When a robot's steel bumper bar is pushed, this strut passes the push on to a bracket on the frame.

1. Datum: the rear face of the bar, which is 20 mm high. The strut stands square to it, at mid-height, and is welded there.
2. The bracket's flat face is 153.5 mm behind, on the strut's axis. It leans 1°, and is nearer at the top.
3. The strut only bears on the bracket, so that the bumper can be pulled off forwards.
4. On the way it passes a 16 mm hole in a cover 1.9 mm thick, which leans 15° and must not be touched.
5. Push: up to 1,450 N on one strut.
6. Outdoor use, in rain.
7. Need: 400 a year.

Round bar of 12 mm passes the leaning 16 mm hole with 2 mm at the sides and at least 1.2 mm above and below, and leaves 4 mm of the bumper bar above and below for the weld. The load doesn't set the diameter: 1,450 N on 113 mm² is 13 MPa, and because the end can bear on its top edge alone, 6 mm off the axis, 8.7 N m of bending on 170 mm³ adds 51 MPa. That makes 64 MPa against a yield of 235 MPa, and a strut this short won't buckle. So plain S235 will do, which also welds easily.

It is sawn to 153.4 mm with square ends. Because the bracket leans, the top edge of the end touches first, 6 mm above the axis, and the length is taken there. A longer strut would hold the bumper off its screws. Powder coat follows after welding.

CAD program (FreeCAD, mm):

```python
"""Bumper stay, drawn upright: z = 0 is the end welded to the bar's rear face, and z runs back to the bracket.

The length comes from places on the robot, with x forward and z up from the floor; the hull is the frame that carries the bracket."""

import FreeCAD as App
import Part
from FreeCAD import Vector
from math import cos, radians, sin, tan

PLATE = 3.04
HULL_TOP = 358
HULL_X = 392
DRAFT = 1
COVER_SCREW_PITCH = 66
BRACKET_Z = {-1: 270, 1: 245}
BUMPER_X = 546
STAY_D = 12
BUMPER_Z = BRACKET_Z[1] - COVER_SCREW_PITCH / 2


def on_end_wall(s, y, z):
    """On the hull's drafted front (1) or rear (-1) wall."""
    origin = Vector(s * (HULL_X - (HULL_TOP - z) * tan(radians(DRAFT))), y, z)
    normal = Vector(s * cos(radians(DRAFT)), 0, -sin(radians(DRAFT)))
    across = Vector(0, s, 0)
    return App.Placement(origin, App.Rotation(across, normal.cross(across), normal, "ZXY"))


STAY_L = BUMPER_X - on_end_wall(1, 0, BUMPER_Z + STAY_D / 2).multVec(Vector(0, 0, PLATE)).x

stay = Part.makeCylinder(STAY_D / 2, STAY_L)

result = stay
Part.show(result)
```
